- Covers and locates two optional backup cells that stand on the floor of a server tray, beside its wall. Without the option it is fitted empty.
- Datum: the axis of a fixed post, and the floor's top face.
- The post is 5.4 mm thick and 33 mm tall, with an M3 thread in its top. Screw heads for it are 6.6 mm across and 3 mm high.
- Cells: 6 mm thick, 22 mm long, 30 mm tall, one on each side of the post along the wall.
- Limits: tray wall 6.3 mm to one side, circuit board 6.2 mm to the other; 32 mm free toward the rear and 37 mm toward the front; cover 39 mm above the floor.
- The cover may be pressed down by hand and must not meet the screw.
- Flame-retardant, up to 50 °C, 20,000 a year.

One hood over both cells is enough, since the post between them already keeps them apart. I mould it in PC-ABS V0 as a box open at the bottom, 10.4 mm wide and 57 mm long, with 1.5 mm walls. That leaves 7.4 mm inside at the floor and about 6.7 mm at the top of the cells, after 0.7 degrees of draft.

The post passes through a 5.6 mm hole in the roof and ends flush with it, so the screw closes on steel and can't crush the plastic. Its head overlaps the hole's rim by only 0.5 mm all round. That holds a light hood, but it is no place for a heavy load.

Two hollow pads rise 4 mm above the roof, one on each side of the screw. The head is 3 mm high, so a cover pressed down meets the pads first. All faces draw in one direction, and the tool parts at the open rim without slides.

Each end wall has a notch in its rim, 4 mm wide and 2 mm high, for a pair of leads up to 1.3 mm thick. With a plain rim the hood could only be fitted empty: it would stand on the floor all round, and the 0.1 mm left round the post lets no lead out from the cells. Both notches are open at the bottom, so they need no slides either.

CAD program (CadQuery, mm):

```python
"""Battery holder.

The post's axis is x = y = 0. The floor's top face is at z = T, not at z = 0.
The tray's wall is toward -x, the circuit board toward +x, the rear toward -y.
"""

import cadquery as cq

T = 1
DRAFT, SKIN = 0.7, 1.5  # mouldings
CLINCH_HOLE = 5.4
HOLDER_TOP = 34
HOLDER_PADS = [(-27.5, -8), (8, 26.5)]
HOLDER_PAD_TOP = 38
LEAD_NOTCH = (4, 2)  # width, height; takes a pair of leads


def moulded(width, y, z):
    """A block over the spans y and z, centred on x, that narrows toward its top."""
    return (
        cq.Workplane("XY", origin=(0, (y[0] + y[1]) / 2, z[0]))
        .rect(width, y[1] - y[0])
        .extrude(z[1] - z[0], taper=DRAFT)
    )


y = (-29, 28)
holder = moulded(10.4, y, (T, HOLDER_TOP))
for pad in HOLDER_PADS:
    holder = holder.union(moulded(8.6, pad, (HOLDER_TOP, HOLDER_PAD_TOP)))

holder = holder.cut(moulded(7.4, (y[0] + SKIN, y[1] - SKIN), (T, HOLDER_TOP - SKIN)))
for a, b in HOLDER_PADS:
    holder = holder.cut(moulded(5.6, (a + SKIN, b - SKIN), (HOLDER_TOP - SKIN, HOLDER_PAD_TOP - SKIN)))

clinch_hole = (
    cq.Workplane("XY", origin=(0, 0, HOLDER_TOP - SKIN))
    .circle((CLINCH_HOLE + 0.2) / 2)
    .extrude(SKIN)
)
holder = holder.cut(clinch_hole)

# One block along the floor opens the rim of both end walls
lead_notches = moulded(LEAD_NOTCH[0], (y[0] - 1, y[1] + 1), (T, T + LEAD_NOTCH[1]))
holder = holder.cut(lead_notches)

result = holder
```
